- A torch cable runs down through a steel sleeve in a robot's wrist. This part keeps the cable off the sleeve's upper edge while the wrist bends and turns.
- Datum: the sleeve's top face, on its axis.
- Sleeve bore 32 mm. Inside it a rib, 0.3 mm high, stands from 2.2 to 3.8 mm below the top.
- Sleeve and part are pushed together through a 35 mm lip seal, so nothing may be wider than that.
- Cable 18 mm, with a 4 mm lead beside it reaching 13.5 mm from the axis.
- The cable rubs and tugs in all directions; 0 to 45 °C for years.
- Needed: 300 a year.

The cable should slide on something smooth that won't cut its jacket, so I turn a ring from acetal tube. Its bore is 29 mm, which clears the cable and its lead by 1 mm at the tightest point. The upper inner edge is rounded to 2 mm, where the cable bends over it.

A 3 mm collar, 34.2 mm across, covers the steel edge and still passes the seal. Below it 8 mm of ring reaches into the sleeve.

The ring is 32.08 mm outside, a light press fit. Acetal creeps, and it shrinks more than steel in the cold, so I don't trust that fit alone. A groove 2 mm wide, centred 3 mm below the collar, snaps over the sleeve's rib with 0.2 mm to spare on each side. Behind the groove 1.15 mm of wall remains. The end below it is 1.54 mm thick and has to squeeze from 32.08 to 31.4 mm to pass the rib. That is about 2%, and acetal springs back from it. A tapered lower edge starts it.

CAD program (CadQuery, mm):

```python
"""Sleeve mouth. It keeps the torch cable off the sleeve's steel edge."""

import cadquery as cq

LEAD = 0.5  # lead-in chamfer of seats and spigots

J6_SEAL = (35, 42, 4)


def groove(d, width, z):
    """A turned groove, 2 deep at most, by its root and its middle."""
    return cq.Workplane("XY", origin=(0, 0, z - width / 2)).circle(d / 2 + 2).circle(d / 2).extrude(width)


SLEEVE_BORE = 32
SNAP_RIB = 0.3
SNAP_DEPTH = 3
SNAP_GROOVE = 2
RIB_R = SLEEVE_BORE / 2 - SNAP_RIB
MOUTH_R, MOUTH_FIT, MOUTH_L = SLEEVE_BORE / 2 - 1.5, SLEEVE_BORE / 2 + 0.04, 8
MOUTH_GROOVE_D = 2 * RIB_R - 0.1

mouth = (
    cq.Workplane("XZ")
    .moveTo(MOUTH_R + 0.5, -MOUTH_L)
    .lineTo(MOUTH_FIT - LEAD, -MOUTH_L)
    .lineTo(MOUTH_FIT, 1 - MOUTH_L)
    .lineTo(MOUTH_FIT, 0)
    .lineTo(J6_SEAL[0] / 2 - 0.4, 0)
    .lineTo(J6_SEAL[0] / 2 - 0.4, 3 - 0.4)
    .tangentArcPoint((-0.4, 0.4))
    .lineTo(MOUTH_R + 2, 3)
    .tangentArcPoint((-2, -2))
    .lineTo(MOUTH_R, 0.5 - MOUTH_L)
    .tangentArcPoint((0.5, -0.5))
    .close()
    .revolve(360, (0, 0), (0, 1))
    .cut(groove(MOUTH_GROOVE_D, SNAP_GROOVE, -SNAP_DEPTH))
)

result = mouth
```
